A 13 kg drone battery is lowered into its cradle by two handles. A sliding catch on each side must let it pass, lock over it by itself, and be drawn back by a thumb. 400 catches a year.

- The catch slides level in a case, in a channel 22.4 mm wide and 16.2 mm high.
- The battery's side stands 43 mm in front of the spring's seat in the case. It has a ledge, 9.5 mm deep and 26 mm wide, 0.3 mm below the channel's floor when the battery is home.
- The thumb knob is a shoulder screw with an M4 thread, in a slot in the case's roof that allows 9.5 mm of stroke. When the catch is out, the knob's axis is 31.5 mm in front of the spring's seat.
- A spring of 7 mm diameter pushes the catch out. It needs 26.5 mm of length when the catch is out, and its seat in the case is then 14.5 mm behind the catch.
- Each catch may have to hold 130 N upward.
- Dust, rain and several battery changes a day.

The battery comes from above and must push the catch aside, so the nose has a ramp on top and a flat underside. The ramp falls 14.5 mm over 9.5 mm of length, steep enough to fit in the stroke. The nose keeps 1.5 mm of upright face at its tip. Fully out, it reaches 8 mm over the ledge, and the 9.5 mm stroke clears the battery by 1.5 mm. On 8 x 22 mm, 130 N is under 1 MPa.

At 22 x 16 mm the body has 0.2 mm of play on each side and above. The spring is longer than the room behind the catch, so I sink it 12 mm into the tail, in an 8 mm bore, which also keeps it straight. The M4 thread for the knob goes in from the top, 10 mm deep.

I mill it from 6061-T6. Several changes a day in dust would gall bare aluminium, so it is hard anodised.

CAD program (build123d, mm):

```python
"""Battery catch. A sprung bolt. The pack's weight pushes its ramp aside, and it snaps 8 mm over a ledge when the pack is home; a thumb on its knob draws it.
Drawn fully out, with its nose toward -X; the origin lies on the channel's floor, 12.5 mm in front of the spring's seat in the case."""

from build123d import *

PITCH = {3: 0.5, 4: 0.7, 5: 0.8, 6: 1, 8: 1.25}
TAP_DRILL = {3: 2.5, 4: 3.3, 5: 4.2, 6: 5, 8: 6.8}
CATCH_TIP = -38.5
CATCH_TAIL = -2
CATCH_W = 22
CATCH_H = 16
CATCH_TRAVEL = 9.5
CATCH_KNOB = -19
CATCH_THREAD = 10
CATCH_SPRING_D = 7
CATCH_SPRING_X = -14
BELOW = (Align.CENTER, Align.CENTER, Align.MAX)
CUT = Mode.SUBTRACT


def facing(origin, z_dir, x_dir=None):
    return Plane(origin, x_dir=x_dir, z_dir=z_dir).location


def holes(face, points, d, deep):
    """Holes that go into the work from a plane."""
    with Locations(face):
        with Locations(*points):
            Cylinder(d / 2, deep, align=BELOW, mode=CUT)


def tapped(face, points, m, deep):
    """Blind threads, drilled three pitches deeper."""
    holes(face, points, m, deep)
    holes(face, points, TAP_DRILL[m], deep + 3 * PITCH[m])


def outline(points, mode=Mode.ADD):
    """A polygon, whichever way its points go round."""
    area = sum(a[0] * b[1] - a[1] * b[0] for a, b in zip(points, [*points[1:], points[0]]))
    return Polygon(*(points if area > 0 else points[::-1]), align=None, mode=mode)


with BuildPart() as catch:
    with BuildSketch(Plane.XZ):
        outline([(CATCH_TIP, 0), (CATCH_TAIL, 0), (CATCH_TAIL, CATCH_H), (CATCH_TIP + CATCH_TRAVEL, CATCH_H), (CATCH_TIP, 1.5)])
    extrude(amount=CATCH_W / 2, both=True)
    holes(facing((CATCH_TAIL, 0, CATCH_H / 2), (1, 0, 0)), [(0, 0)], CATCH_SPRING_D + 1, CATCH_TAIL - CATCH_SPRING_X)
    tapped(Pos(0, 0, CATCH_H), [(CATCH_KNOB, 0)], 4, CATCH_THREAD)

result = catch.part
```
